- Front plate for four keys and five lamps on a laboratory machine's hood. It also carries their circuit board. 250 a year.
- Positions (x, y) are in mm from the middle of the hood's opening, which is 200 x 42.
- Round key caps, 11.4 mm across: (±82, 8) and (±24, -8). They move 0.3 mm and must not rub.
- Lamps on the board: (-68, 13), (-11, 2), (37, 2), (±20, 14).
- The board's fixing holes: (±93, -13), (±52, 13), (0, -13). Its face lies 10 mm behind the panel's front, on 4.2 mm round standoffs.
- The panel lies on a flat recess floor, at least 230 mm wide at y = -31 and 240 mm at y = 32, which ends below y = -40. A window's straight edge lies at y = 32.
- A key is pressed with about 3 N.
- The front has no screw heads and may be wiped with 70% ethanol.

The panel has to hold the board from behind, with no screw heads on its front. Sheet aluminium of 1.5 mm does this: the five standoffs are pressed into 4.18 mm holes, 0.02 mm under their size, and end flush with the front. The board is then screwed on from the back. Every key lies within 25 mm of a standoff, so the board hardly gives under 3 N.

The outline is a trapezoid, 220 mm wide at the bottom, 234 mm at the top and 62.8 mm high. It overlaps the hood's opening by at least 10 mm on every side, which is the glue face. The upper edge stops 0.2 mm short of the window.

Key holes of 12 mm leave 0.3 mm round each cap, enough for it to move freely. The lamps shine through 3.8 mm holes.

The outline and holes are laser-cut, and the standoffs' holes are then reamed, so a change of layout costs no tool. Powder coating protects the front from wiping.

The part in OpenSCAD (millimetres):

```openscad
// Key panel. The middle of the hood's opening, the brief's datum, lies at (0, -42) here.
// The back lies on z = 0 and the front faces +z.

$fn = 96;

SHEET = 1.5;
TIGHT = 0.02;
KEY_PANEL_SHAPE = [110, -73, 117, -10.2];  // low_half, low, half, top
KEYS = [
    [-82, -34],  // Run
    [-24, -50],  // Pause
    [24, -50],   // Restack
    [82, -34],   // Stop
];
LAMPS = [[-68, -29], [-11, -40], [37, -40], [-20, -28], [20, -28]];
KEY_BOARD_V = -42;
KEY_BOARD_HOLES = [[-93, -13], [-52, 13], [52, 13], [93, -13], [0, -13]];

low_half = KEY_PANEL_SHAPE[0];
low = KEY_PANEL_SHAPE[1];
half = KEY_PANEL_SHAPE[2];
top = KEY_PANEL_SHAPE[3];
low_radius = 4;
top_radius = 2;

// A pair of corner circles at height v, tangent to the sloping sides.
module corners(v, r) {
    slope = (half - low_half) / (top - low);
    u = low_half + slope * (v - low) - r * sqrt(1 + slope * slope);
    for (side = [-1, 1])
        translate([side * u, v]) circle(r);
}

module outline() {
    hull() {
        corners(low + low_radius, low_radius);
        corners(top - top_radius, top_radius);
    }
}

module holes(d, spots) {
    for (p = spots)
        translate(p) circle(d = d);
}

linear_extrude(height = SHEET)
    difference() {
        outline();
        holes(12, KEYS);
        holes(3.8, LAMPS);
        translate([0, KEY_BOARD_V]) holes(4.2 - TIGHT, KEY_BOARD_HOLES);
    }
```
